Under water, a pool robot must be almost weightless and level. One float has to lift its tail.

- Lift: at least 0.9 N, down to 3 m depth.
- It hangs below a flat ceiling (z = 0) on two pegs at x = 0, y ±20. These are 18 mm long and taper from 4.6 to 4.3 mm.
- Two windows in the ceiling must be shut by it. They span x −9.6 to −2.5 and y 31 to 59, on both sides of the middle.
- Neighbours: the battery case at x −11.5, the rear wall at x 9. There is room for y ±70 and down to z −57.
- It is pushed on by hand, without screws or glue.
- Chlorinated water, 5 to 35 °C.
- Quantity: 60,000 a year.

Lift needs volume with little weight, and the float must not soak up water at depth. Closed-cell foam of 0.1 g/cm³ does both. It is pressed in a mould from a weighed charge.

A plain block fills the slot between battery and rear wall: 18.2 × 128 mm at the ceiling and 52.5 mm high, with 1° of draft to leave the mould. Its volume is about 115 cm³, so it lifts with 115 × 0.9 = 104 g, or 1.0 N.

The flat top lies against the ceiling and shuts the windows, overlapping them by about 1 mm at the front and 5 mm at the sides. Two 4 mm holes, 19 mm deep, stretch over the tapered pegs and hold the block by friction. They are 1 mm deeper than the pegs are long, so that the block can seat fully.

The model, in CadQuery:

```python
"""Tail float. Pressed up against the ceiling, it also shuts the two windows there.
Built in its place in the robot: the brief's x = 0 is x = 173 here, and its z = 0, the ceiling, is z = 164.5."""

import cadquery as cq

WALL = 3
DRAFT = 1
TONGUE_Z = 170
TAIL_FLOAT_X, TAIL_FLOAT_HALF, TAIL_FLOAT_Z, TAIL_FLOAT_PEG = (162.3, 180.5), 64, (112, TONGUE_Z - 2.5 - WALL), (173, 20)


def both(spots):
    """Each place, and its twin on the other side."""
    return [(x, side * y, *rest) for x, y, *rest in spots for side in (1, -1)]


def oblong(x, y, r):
    return cq.Sketch().rect(x[1] - x[0], y[1] - y[0]).vertices().fillet(r)


def wide(half):
    return -half, half


bottom, top = TAIL_FLOAT_Z
ceiling = cq.Plane(origin=(sum(TAIL_FLOAT_X) / 2, 0, top), xDir=(1, 0, 0), normal=(0, 0, -1))

block = (
    cq.Workplane(ceiling)
    .placeSketch(oblong(TAIL_FLOAT_X, wide(TAIL_FLOAT_HALF), 3))
    .extrude(top - bottom, taper=DRAFT)
    .copyWorkplane(cq.Workplane("XY", origin=(0, 0, top)))
    .pushPoints(both([TAIL_FLOAT_PEG]))
    .hole(4, 19)
)

result = block
```
